- A quarter-turn cam lock sits in the front wall of a delivery robot's plastic cargo box. The wall is 3 mm thick and its hole is plain round, so a forced key would tear at the plastic, and the lock's nut could dig in. This part prevents both, from inside.
- Datum: the lock's axis.
- Lock barrel: 16 mm, with two upright flats 14 apart. Its nut is 19 across flats and bears on this part.
- Two 3 mm rivets come through lock and wall at x = ±12, 7 below the axis.
- The wall is flat from 12 below the axis to 25 above it; lower down it steps inward.
- Load: 3 N m from a forced key.
- Some damp. 12 a year.

The wall's round hole can't hold the barrel's flats, so they bear on metal: a plate of 2 mm aluminium 5052, laser cut, with a hole of 16.3 and flats 14.3 apart. That leaves 0.15 a side.

The rivets keep the plate from turning. Both lie below the axis, 24 apart, and resist a forced key as a couple, which loads each with 3,000 / 24 = 125 N.

The plate is 23 high and centred on the axis. It ends 11.5 below, just above the step in the wall, and so lies flat. Sideways there is room, and 56 mm spreads the nut's grip over far more plastic than the nut's own 19 mm. Corners are rounded to 3, and tumbling takes off the burrs, since hands reach past it into the box.

The model, in build123d:

```python
"""Lock backer. Riveted inside the tub; its flats keep the lock from turning."""

from build123d import *

Z = Vector(0, 0, 1)
CUT, KEEP, SIDES = Mode.SUBTRACT, Mode.INTERSECT, (1, -1)
RIVET_HOLE = {3: 3.2, 4: 4.2}


def paired(*spots):
    """Each spot on the left, and its mirror image on the right."""
    return [(side * x, *rest) for side in SIDES for x, *rest in spots]


def facing(point, way, across=None):
    """A place whose z points along way."""
    return Plane(origin=point, x_dir=across, z_dir=way).location


SHEET = 2
LOCK_RIVETS = paired((12, -7))
LOCK_HOLE = 16
LOCK_FLATS = 14


def holes(d, spots, way, depth):
    with Locations(*[facing(Vector(spot) + way * (depth / 2), way) for spot in spots]):
        Cylinder(d / 2, depth, mode=CUT)


def level(spots, z):
    return [(x, y, z) for x, y in spots]


def pad(width, length, r, z=0, at=(0, 0), plane=Plane.XY):
    with BuildSketch(plane.offset(z)) as sketch:
        with Locations(at):
            RectangleRounded(width, length, r)
    return sketch.sketch


def lock_barrel(play=0):
    with BuildSketch() as sketch:
        Circle((LOCK_HOLE + play) / 2)
        Rectangle(LOCK_FLATS + play, 2 * LOCK_HOLE, mode=KEEP)
    return sketch.sketch


with BuildPart() as part:
    extrude(pad(56, 23, 3), SHEET)
    extrude(lock_barrel(0.3), SHEET, mode=CUT)
    holes(RIVET_HOLE[3], level(LOCK_RIVETS, 0), Z, SHEET)

result = part.part
```
